- Drives one rotor of a toy quadcopter from a small, fast motor: 28,750 rpm down to 4,600 in hover, 5,900 rpm at full throttle.
- Pinion: brass, 12 teeth, module 0.3, 20°, no profile shift, 13.05 mm from the rotor axis.
- Datum: upper face of the shaft's head, z 0. The pinion's teeth run from z −0.3 to 2.7.
- Shaft: a knurl 2.04 mm across its crests up to z 2.5, then 1.96 mm. The head is 3.2 mm across.
- A bronze bush, 4 mm outside, has its face at z 3.2. The gear takes the rotor's 0.45 N lift against it, and needs 0.5 mm of end play.
- Screw wells stand 12 mm from the axis.
- Torque 5 mN·m, up to 6.4 if the rotor jams. No grease to rely on; some dust.
- 400,000 a year; every gram counts.

The speeds ask for 6.25:1, so 75 teeth, and that also fits the 13.05 mm centres. Acetal runs dry against brass and moulds accurately.

Tooth force is at most 6.4 / 11.25 = 0.57 N. On a face 2 mm wide that bends the tooth at about 0.57 / (2 × 0.3 × 0.43) = 2.2 MPa, so strength isn't the issue. The 2 mm face stays within the pinion's length at both ends of the end play. Teeth are cut short to 0.85 module, which leaves 0.12 mm to the pinion's root, and thinned by 0.05 mm for backlash. The tip circle is 23 mm, about 0.5 mm inside the wells.

To save weight the web is only 0.9 mm thick, midway in the face, with six 5 mm holes. The hub is 2.7 mm high for the end play, and 3.9 mm across so it bears on the bush alone. Its 1.96 mm bore presses 0.08 mm tight on the knurl.

CAD program (FreeCAD, mm):

```python
"""Main gear."""

import FreeCAD as App
import Part
from FreeCAD import Vector
from math import acos, cos, pi, radians, sin, tan

LEAD_IN = 0.3
MODULE = 0.3
GEAR_TEETH = 75
PRESSURE_ANGLE, GEAR_ADDENDUM, BACKLASH = 20, 0.85, 0.05  # the addendum is in modules; the backlash comes off the moulded wheel
GEAR_W = 2
GEAR_WEB = 0.9
GEAR_RIM_D = 20
GEAR_HUB_D, GEAR_HUB_H, GEAR_HOLES, GEAR_HOLE_D, GEAR_HOLE_R = 3.9, 2.7, 6, 5, 7.2
BUSH_BORE = 2
PRESS = 0.08
JOURNAL_D = BUSH_BORE - 0.04
KNURL_D = JOURNAL_D + PRESS


def post(d, z0, z1, draft):
    """A round post or core pin, d across at z0, that widens by its draft toward z1."""
    h = abs(z1 - z0)
    base = Vector(0, 0, min(z0, z1))
    if not draft:
        return Part.makeCylinder(d / 2, h, base)
    radii = (d / 2, d / 2 + h * tan(radians(draft)))
    return Part.makeCone(*(radii if z1 > z0 else radii[::-1]), h, base)


def bore(d, mouth, end, lead=LEAD_IN, angle=30):
    """A plain hole from the height of its mouth to that of its end, with a lead-in."""
    hole = post(d, mouth, end, 0)
    return hole.fuse(post(d, mouth + (lead if end > mouth else -lead), mouth, angle)).removeSplitter()


def spur_outline(teeth, addendum, thinned):
    """An involute spur gear, with radial flanks under its base circle; the first tooth lies on +x."""
    alpha, pitch_r = radians(PRESSURE_ANGLE), MODULE * teeth / 2
    base_r, root_r, tip_r = pitch_r * cos(alpha), pitch_r - MODULE * 1.25, pitch_r + MODULE * addendum
    thick, start_r = MODULE * pi / 2 - thinned, max(base_r, root_r)

    def half(r):
        roll = acos(min(base_r / r, 1))
        return thick / 2 / pitch_r + tan(alpha) - alpha - tan(roll) + roll

    def at(r, angle):
        return Vector(r * cos(angle), r * sin(angle), 0)

    edges = []
    for k in range(teeth):
        middle, pitch = 2 * pi * k / teeth, 2 * pi / teeth
        for s in (-1, 1):
            radii = [start_r + (tip_r - start_r) * f for f in (0, 0.15, 0.5, 1)]
            flank = Part.BSplineCurve()
            flank.interpolate([at(r, middle + s * half(r)) for r in radii])
            edges.append(flank.toShape())
            if start_r > root_r:
                edges.append(Part.makeLine(at(root_r, middle + s * half(start_r)), at(start_r, middle + s * half(start_r))))
        edges.append(Part.Arc(*[at(tip_r, middle + s * half(tip_r)) for s in (-1, 0, 1)]).toShape())
        edges.append(Part.Arc(*[at(root_r, middle + a) for a in (half(start_r), pitch / 2, pitch - half(start_r))]).toShape())
    return Part.Face(Part.Wire(Part.sortEdges(edges)[0]))


def make_main_gear():
    gear = spur_outline(GEAR_TEETH, GEAR_ADDENDUM, BACKLASH).extrude(Vector(0, 0, GEAR_W))
    for face in (0, GEAR_W):
        gear = gear.cut(post(GEAR_RIM_D, (GEAR_W + (GEAR_WEB if face else -GEAR_WEB)) / 2, face, 5))
    gear = gear.fuse(post(GEAR_HUB_D, 0, GEAR_HUB_H, 0)).removeSplitter()
    for k in range(GEAR_HOLES):
        angle = 2 * pi * k / GEAR_HOLES
        hole = post(GEAR_HOLE_D, 0, GEAR_W, 0)
        gear = gear.cut(hole.translated(Vector(GEAR_HOLE_R * cos(angle), GEAR_HOLE_R * sin(angle), 0)))
    return gear.cut(bore(KNURL_D - PRESS, 0, GEAR_HUB_H))


result = make_main_gear()
Part.show(result)
```
